Behind each side opening of a sheet-steel control cabinet, a frame must carry the removable door so that it lies flush in the wall. Measured from the opening's middle, the opening is 492 x 209 mm in 1.5 mm sheet; the door is 490 x 207 mm, weighs 1.2 kg and is held by five M4 screws at (±230, ±96) and (0, -96). Along the wall's inside runs a square tube whose underside is 107.6 mm above the middle. Hands and tools need a way in of at least 400 x 160 mm, the doors come off often for service, and 120 frames are used each year.

The frame has to back the door, hold threads that outlast many openings, and leave a wide way in. I laser-cut it from 3.04 mm S235 and weld it to the wall's inner face. The door then lies in the opening, flush with the sheet.

- **Outline:** 520 x 214 mm. It laps the wall by 14 mm at each end but only 2.5 mm above and below, because its top edge must pass 0.6 mm under the tube.
- **Window:** 444 x 176 mm with 5 mm corners. The screw holes keep at least 8 mm from its edge to their centres.
- **Threads:** M4 rivet nuts in 6 mm holes, countersunk to 7 mm so that their heads don't hold the door off. The countersink is 0.5 mm deep, which leaves 2.5 mm of straight bore to grip the nut.

The part in build123d (millimetres):

```python
"""Door frame."""

import itertools
from build123d import *

RIGHT = (1, 0, 0)
LEFT = (-1, 0, 0)
BACK = (0, 1, 0)
UP = (0, 0, 1)
DOWN = (0, 0, -1)
STANDING = (Align.CENTER, Align.CENTER, Align.MIN)


def grid(xs, ys, zs):
    """Every point with one of these x, y and z."""
    return list(itertools.product(*(v if isinstance(v, (tuple, list, range)) else (v,) for v in (xs, ys, zs))))


def pair(half, middle=0):
    return middle - half, middle + half


THICK = 3.04
RIVET_NUT = {4: (6, 4, 10.5), 6: (9, 5, 14)}  # hole, plain length, length
DOOR_SCREWS = [*grid(pair(230), pair(96), 0), (0, -96, 0)]
DOOR_FRAME, DOOR_WAY = (520, 214), (444, 176)


def shifted(points, by):
    return [tuple(a + b for a, b in zip(p, by)) for p in points]


def at(point, way=UP, x=None):
    """The place at a point with z along a way."""
    return Location(Plane(origin=point, z_dir=way, x_dir=x or (BACK if way in (LEFT, RIGHT) else RIGHT)))


def bosses(points, way, d, length, mode=Mode.ADD):
    if points:
        with Locations(*[at(p, way) for p in points]):
            Cylinder(d / 2, length, align=STANDING, mode=mode)


def holes(points, way, d, depth):
    bosses(points, way, d, depth, Mode.SUBTRACT)


def countersunk(points, way, hole, d):
    with Locations(*[at(p, way) for p in points]):
        Cone(d / 2, hole / 2, (d - hole) / 2, align=STANDING, mode=Mode.SUBTRACT)


def rivet_nut_holes(points, size, depth):
    d = RIVET_NUT[size][0]
    holes(points, DOWN, d, depth)
    countersunk(points, DOWN, d, d + 1)


size = DOOR_FRAME
r = 3
screws = DOOR_SCREWS
window = DOOR_WAY

with BuildPart() as part:
    with BuildSketch():
        RectangleRounded(*size, r)
        RectangleRounded(*window, 5, mode=Mode.SUBTRACT)
    extrude(amount=THICK)
    rivet_nut_holes(shifted(screws, (0, 0, THICK)), 4, THICK)

result = part.part
```
